The upper run of a model dozer's track rests on small rollers, each on an axle held at one end only. This part holds that axle above the steel track frame. The axle's centre is 12 mm above the frame's flat top. The axle ends in an M3 thread, 4 mm long including 1 mm of relief, and its shoulder bears on the part's face, 8.1 mm from the middle of the roller. A taut track presses on the roller with up to 45 N. The part must stay below the track's running face, 7 mm above the axle. It works in soil, and 200 are needed a year.

With the axle held at one end, the load tries to bend the bracket sideways, so thickness counts. I use 4 mm S235 plate, laser-cut, its hole finished for the M3 thread, and weld it upright on the frame. The load acts 10.1 mm from the plate's middle: 45 x 10.1 = 455 N·mm. Beside the hole the plate is about 9.5 mm wide, less 3 mm for the hole, which gives some 26 MPa. Four millimetres also takes the whole thread. The foot is 16 mm long for a good weld, and the sides taper to a rounded top 4.5 mm above the axle, 2.5 mm under the track's running face.

The model, in CadQuery:

```python
"""Carrier bracket, drawn lying flat: y is up, and the origin is the axle's centre, midway through the plate.

CARRIER_Z and FRAME_TOP are the heights of the axle and the frame's top above the ground.
"""

import cadquery as cq

CARRIER_Z = 73
FRAME_TOP = 61


bracket = (
    cq.Workplane("XY")
    .polyline([(-8, FRAME_TOP - CARRIER_Z), (8, FRAME_TOP - CARRIER_Z), (3.5, 4.5), (-3.5, 4.5)])
    .close()
    .extrude(2, both=True)
    .edges("|Z")
    .edges(">Y")
    .fillet(3)
    .faces(">Z")
    .workplane(origin=(0, 0, 0))
    .hole(3)
)

result = bracket
```
